Needed: the block that bends at a robot's wrist and carries the last reducer, which turns the tool. Datum: wrist centre, bend axis along y, tool toward −x.

- Bend reducer's output: face Ø134 at y = 62, pilot Ø70 × 4, twelve M10 bolts on Ø110; 2500 N m peak. Its fixed case, Ø156, stands out of the fork to y = 65.
- That reducer's input shaft ends in a 30 × 7 bearing at y 49 to 56. The shaft must be backed up from inside while another bearing is pressed on its far end.
- Support opposite: face y = −100, spigot Ø64, six M6 on Ø82.
- Tool reducer: flange Ø192 on x = −135, spigot Ø150 × 27, twelve M8 on Ø170.
- A bevel pair in the middle drives it. The second gear's Ø62 bearing has a snap ring that seats at x = −51. A keeper holds the bearing there; its flange, Ø150 × 5, lies behind the tool reducer's spigot.
- The wrist bends 125° each way in a fork, whose gap reaches 200 behind the bend axis at y = 0 and 144 at y = 84. The fork's bosses, up to Ø216, leave y −106 to 84 between them. Round the far boss the cheek stands at y = 98, and two stops on it meet the body at 126°.
- Greased inside, IP67 outside; 300 a year.

Short M10 threads must pass 2500 N m by friction, in little room. At 40 kN a bolt, 0.15 × 12 × 40 × 0.055 = 4.0 kN m. Ductile iron holds that preload in 15 mm of engaged thread, so I accept its weight here. The body is sand-cast round cores.

It is two crossed barrels, Ø200 on the bend axis and Ø192 toward the tool, with walls of about 8 mm. Its rear keeps to 104 mm round the bend axis. At 125° of bend its front edge swings to 135 × cos 55° + 96 × sin 55° = 156 mm behind that axis, where the fork leaves 200, so it clears the fork.

The bevel pair sits where the barrels meet. The Ø62 bearing is seated in a boss with a flat face for its snap ring, which fixes the gear's place along its axis. Openings between the rooms let one filling of grease reach gears and reducer.

Behind the small bearing's seat a Ø26 bore goes right through into the middle. A rod pushed in there backs the shaft during pressing, and the sealed bearing closes the hole afterwards. One grease port is on the barrel toward the tool, the other at the rear. A plug's sealing ring can't be trusted to keep IP67 on cast skin, so both bosses are cast 3 mm too high and faced right across their Ø20.

The model, in build123d:

```python
"""Wrist body."""

import math
from collections import namedtuple
from functools import cache
from build123d import *

FLANGE_REACH = 208  # wrist centre to the flange face
UP = (0, 0, 1)
NEAR = (0, -1, 0)
FAR = (0, 1, 0)
FRONT = (-1, 0, 0)
REAR = (1, 0, 0)
STOCK = 3  # left on castings where they are machined
LEAD_IN, SEAL_LEAD = 0.5, 1.5  # chamfer on seats, spigots and shaft ends; where an O-ring or a lip seal passes
GRIP = 0.015
PITCH = {3: 0.5, 5: 0.8, 6: 1, 8: 1.25, 10: 1.5, 12: 1.75, 16: 2}
TAP_DRILL = {3: 2.5, 5: 4.2, 6: 5, 8: 6.8, 10: 8.5, 12: 10.2, 16: 14}
Holes = namedtuple("Holes", "spots way d depth tap pitch ream", defaults=[0, None, False])  # drilled against way; tap: the thread's depth; pitch, if it is fine
Seat = namedtuple("Seat", "spots way d depth cored fit lead", defaults=[None, False, LEAD_IN])  # a round recess; cored: the hole in its floor, None if cut from solid


def facing(spot, way):
    """The plane at spot that looks along way."""
    way = Vector(way).normalized()
    first = Vector(FAR) if abs(way.X) > 0.5 else Vector(REAR)
    return Plane(Vector(spot), x_dir=first - way * first.dot(way), z_dir=way)


def ring(centre, way, radius, angles):
    """Points on a bolt circle; a count gives even steps, the first half a step from the x axis."""
    angles = [(k + 0.5) * 360 / angles for k in range(angles)] if isinstance(angles, int) else angles
    plane = facing(centre, way)
    return [plane.from_local_coords((radius * math.cos(math.radians(a)), radius * math.sin(math.radians(a)), 0)) for a in angles]


def tapped(spots, way, size, thread):
    return Holes(spots, way, size, thread + 3 * PITCH[size], thread)


def port(spots, way, depth):
    """An M10x1 grease port."""
    return Holes(spots, way, 10, depth, 10, 1)


def gauge(spot, way, depth=8):
    """One of the two reamed holes that a pin gauge lines up when an axis is at zero"""
    return Holes([spot], way, 6, depth, ream=True)


Reducer = namedtuple("Reducer", "nose flange tail carrier pilot front back length case_bolts carrier_bolts bore")
IN_THREES = [a + b for a in (0, 120, 240) for b in (-16, 0, 16)]
RV5 = Reducer(156, 188, 150, 134, 70, 50, 64, 71, (8, 86, 12), (10, 55, 12), 30)
RV6 = Reducer(150, 192, 150, 128, 50, 26, 49, 76, (8, 85, 12), (8, 52, IN_THREES), 30)
PILOT_HEIGHT = 4
Mitre = namedtuple("Mitre", "module teeth face front back")  # its circlip and its shoulder, from the apex
SMALL_MITRE = Mitre(2.5, 22, 11, 21, 40)


def toward(distance, degrees):
    return distance * math.cos(math.radians(degrees)), distance * math.sin(math.radians(degrees))


def case_spots(rv, output, way, depth):
    return ring(Vector(output) - Vector(way) * depth, way, *rv.case_bolts[1:])


def carrier_spots(rv, output, way, depth=0):
    return ring(Vector(output) - Vector(way) * depth, way, *rv.carrier_bolts[1:])


FAR_BOSS_Y = 84
TRUNNION_Y = -100
CHEEK_FLOOR_Y = 112
TRUNNION_SPIGOT = 64
TRUNNION_BOLTS = (6, 41, 6)
BEND_OUTPUT = (0, CHEEK_FLOOR_Y - RV5.front, 0)
FLANGE_OUTPUT = (24 - FLANGE_REACH, 0, 0)
WRIST_FACE_X, WRIST_RADIUS, WRIST_BARREL_RADIUS = FLANGE_OUTPUT[0] + RV6.back, 96, 100
SNAP_RING = (67.7, 1.7, 11)  # on the 6206 of axis 6: diameter, thickness, from the bearing's face. The keeper holds it on the wrist body
SNAP_FACE_X, KEEPER_FLANGE = -SMALL_MITRE.back - SNAP_RING[2], 5
PILOT_BEARING_Y = BEND_OUTPUT[1] - PILOT_HEIGHT - 2  # the nose of the bend reducer's input shaft runs in the wrist body
WRIST_INLET_ANGLE = 37  # from the top, towards the near side
WRIST_INLET_WAY = (0, *toward(1, 90 + WRIST_INLET_ANGLE))
WRIST_PORTS = [(Vector(-96, 0, 0) + Vector(WRIST_INLET_WAY) * 99, WRIST_INLET_WAY), ((WRIST_BARREL_RADIUS + 3, 0, 0), REAR)]  # inlet; outlet
WRIST_SEATS = [
    Seat([(0, TRUNNION_Y, 0)], NEAR, 112, 0, 54),
    Seat([(0, TRUNNION_Y, 0)], NEAR, TRUNNION_SPIGOT, 23, 64, True),
    Seat([BEND_OUTPUT], FAR, 140, 0, 0),
    Seat([BEND_OUTPUT], FAR, RV5.pilot, PILOT_HEIGHT + 2, 0, True),
    Seat([(0, PILOT_BEARING_Y, 0)], FAR, 30 - GRIP, 7, 0, True),
    Seat([(0, PILOT_BEARING_Y, 0)], FAR, 26, 24),  # right through: an anvil backs the input while its tail bearing is pressed on, and the sealed bearing closes it
    Seat([(WRIST_FACE_X, 0, 0)], FRONT, 2 * WRIST_RADIUS + 4, 0, 140),
    Seat([(WRIST_FACE_X, 0, 0)], FRONT, RV6.tail, 29 + KEEPER_FLANGE, RV6.tail, True, SEAL_LEAD),
    Seat([(SNAP_FACE_X, 0, 0)], FRONT, 70, 0, 56),
    Seat([(SNAP_FACE_X, 0, 0)], FRONT, 62 - GRIP, SNAP_RING[2] + 1, 62 - GRIP, True),
    *[Seat([spot], way, 22, 0) for spot, way in WRIST_PORTS],  # both bosses are faced: a plug doesn't seal on cast skin
]
WRIST_HOLES = [
    tapped(ring((0, TRUNNION_Y, 0), NEAR, *TRUNNION_BOLTS[1:]), NEAR, 6, 15),
    tapped(carrier_spots(RV5, BEND_OUTPUT, NEAR), FAR, 10, 18),
    tapped(case_spots(RV6, FLANGE_OUTPUT, FRONT, RV6.back), FRONT, 8, 14),
    *[port([spot], way, 30) for spot, way in WRIST_PORTS],
    gauge((0, 52, 104), UP),
    gauge((WRIST_FACE_X + 10, WRIST_RADIUS, 0), FAR),  # its partner is the flange's dowel hole
]


def rounded_path(corners, closed=True):
    """Edges along corners (u, v) or (u, v, radius)."""
    points, edges, stops = [Vector(c[0], c[1]) for c in corners], [], []
    for k, (corner, p) in enumerate(zip(corners, points)):
        if len(corner) < 3:
            stops.append((p, None, p))
            continue
        a, b = (points[k - 1] - p).normalized(), (points[(k + 1) % len(points)] - p).normalized()
        half = math.radians(a.get_angle(b)) / 2
        run = corner[2] / math.tan(half)
        stops.append((p + a * run, p + (a + b).normalized() * corner[2] * (1 / math.sin(half) - 1), p + b * run))
    for k, (start, middle, end) in enumerate(stops):
        if middle:
            edges.append(Edge.make_three_point_arc(start, middle, end))
        if (closed or k + 1 < len(stops)) and (stops[(k + 1) % len(stops)][0] - end).length > 1e-6:
            edges.append(Edge.make_line(end, stops[(k + 1) % len(stops)][0]))
    return edges


def outline(corners):
    return Face(Wire(rounded_path(corners)))


def rectangle(u0, u1, v0, v1, *radius):
    return [(u0, v0, *radius), (u1, v0, *radius), (u1, v1, *radius), (u0, v1, *radius)]


def prism(sketch, axis, start, end, edge=0):
    """A sketch drawn along an axis, with its rims rounded by edge. Across x it is in (y, z), across y in (x, z), across z in (x, y)."""
    sketch = outline(sketch) if isinstance(sketch, list) else sketch
    plane = {"x": Plane.YZ.offset(start), "y": Plane.XZ.offset(-start), "z": Plane.XY.offset(start)}[axis]
    along = Vector({"x": REAR, "y": FAR, "z": UP}[axis])
    solid = Solid.extrude((plane * sketch).face(), along * (end - start))
    return solid.fillet(edge, [e for e in solid.edges() if abs(e.tangent_at(0.5).dot(along)) < 0.01]) if edge else solid


def rod(d, spot, way, start, end, edge=0):
    """A cylinder on the line through spot, between two distances along way."""
    solid = Solid.make_cylinder(d / 2, end - start, facing(spot, way).offset(start))
    return solid.fillet(edge, solid.edges().filter_by(GeomType.CIRCLE)) if edge else solid


def spun(corners, spot=(0, 0, 0), way=UP):
    """An outline in (radius, height), turned about the line through spot."""
    return facing(spot, way) * Solid.revolve(Plane.XZ * outline(corners), 360, Axis.Z)


def drilled(table):
    """What the drills and taps of a table take away. Threads are plain, at the major diameter."""
    tools = []
    for row in table:
        r = (row.d - row.pitch if row.pitch else TAP_DRILL[row.d] if row.tap else row.d) / 2
        mouth = [(row.d / 2, STOCK), (row.d / 2, -row.tap), (r, -row.tap)] if row.tap else [(r, STOCK)]
        shape = [(0, STOCK), *mouth, (r, -row.depth), (0, -row.depth - r * math.tan(math.radians(31)))]
        tools += [spun(shape, spot, row.way) for spot in row.spots]
    return tools


def mill_away(seats=(), faces=(), above=STOCK + 0.5):
    """The cuts of a casting's machining, one list of solids after the other."""
    for flat in faces:
        yield [facing(flat.spot, flat.way) * prism(rectangle(-flat.long / 2, flat.long / 2, -flat.wide / 2, flat.wide / 2), "z", 0, above)]
    for seat in seats:
        r = seat.d / 2
        mouth = [(r + seat.lead, above), (r + seat.lead, 0), (r, -seat.lead)] if seat.fit else [(r, above)]
        yield [spun([(0, above), *mouth, (r, -seat.depth), (0, -seat.depth)], spot, seat.way) for spot in seat.spots]


@cache
def wrist_casting():
    centre, far, face = (0, 0, 0), BEND_OUTPUT[1], WRIST_FACE_X
    with BuildPart() as wrist:
        add(spun([(0, 0), (WRIST_RADIUS - 3, 0), (WRIST_RADIUS, 100, 400), (WRIST_RADIUS, -face + STOCK), (0, -face + STOCK)], centre, FRONT))
        add(spun([(0, far - 1), (RV5.nose / 2 + 5, far - 1), (RV5.nose / 2 + 5, FAR_BOSS_Y - 2), (113, FAR_BOSS_Y - 2), (113, 120), (0, 120)], centre, FAR), mode=Mode.SUBTRACT)  # room for the far cheek
        add(prism(rectangle(-60, 1, -120, 120), "y", far - 1, 120), mode=Mode.SUBTRACT)
        add(spun([(0, TRUNNION_Y - STOCK), (54, TRUNNION_Y - STOCK), (54, TRUNNION_Y + 1), (WRIST_BARREL_RADIUS, TRUNNION_Y + 1, 12), (WRIST_BARREL_RADIUS, 40), (104, 44), (104, far - 1, 3), (68, far - 1), (68, far + STOCK), (0, far + STOCK)], centre, FAR))
        add([rod(20, spot, way, -10, STOCK, 1.5) for spot, way in WRIST_PORTS])
        # The cored rooms, with walls of 8
        bosses = [rod(84, centre, FRONT, SMALL_MITRE.back, 60), rod(108, centre, FAR, -110, TRUNNION_Y + 22), rod(136, centre, FAR, far - 28, far)]
        bend_room = rod(2 * WRIST_BARREL_RADIUS - 16, centre, FAR, TRUNNION_Y + 9, far - 10, 6) & prism(rectangle(-52, 200, -200, 200), "y", -200, 200)
        add(bend_room - bosses, mode=Mode.SUBTRACT)
        front_room = spun([(0, 30), (28, 30), (28, STOCK - SNAP_FACE_X), (36, STOCK - SNAP_FACE_X), (36, 60), (WRIST_RADIUS - 9, 60, 6), (WRIST_RADIUS - 9, 110, 6), (RV6.tail / 2 - STOCK, 110), (RV6.tail / 2 - STOCK, 150), (0, 150)], centre, FRONT)
        add(front_room - spun([(0, far - 10), (91, far - 10), (91, 74), (121, 74), (121, 130), (0, 130)], centre, FAR) - bosses[2], mode=Mode.SUBTRACT)
        add(rod(72, centre, FRONT, STOCK - SNAP_FACE_X, 70), mode=Mode.SUBTRACT)  # the snap ring passes the far boss
        add(rod(TRUNNION_SPIGOT - 2 * STOCK, centre, FAR, -120, -60), mode=Mode.SUBTRACT)
        add([rod(20, (0, 0, z), FRONT, 45, 65) for z in (-56, 56)], mode=Mode.SUBTRACT)  # the grease passes from room to room
    return wrist.part


casting = wrist_casting()
seats = WRIST_SEATS
holes = WRIST_HOLES
faces = ()
above = STOCK + 0.5

with BuildPart() as piece:
    add(casting)
    for cut in mill_away(seats, faces, above):
        add(cut, mode=Mode.SUBTRACT)
    for row in holes:
        add(drilled([row]), mode=Mode.SUBTRACT)

result = piece.part
```
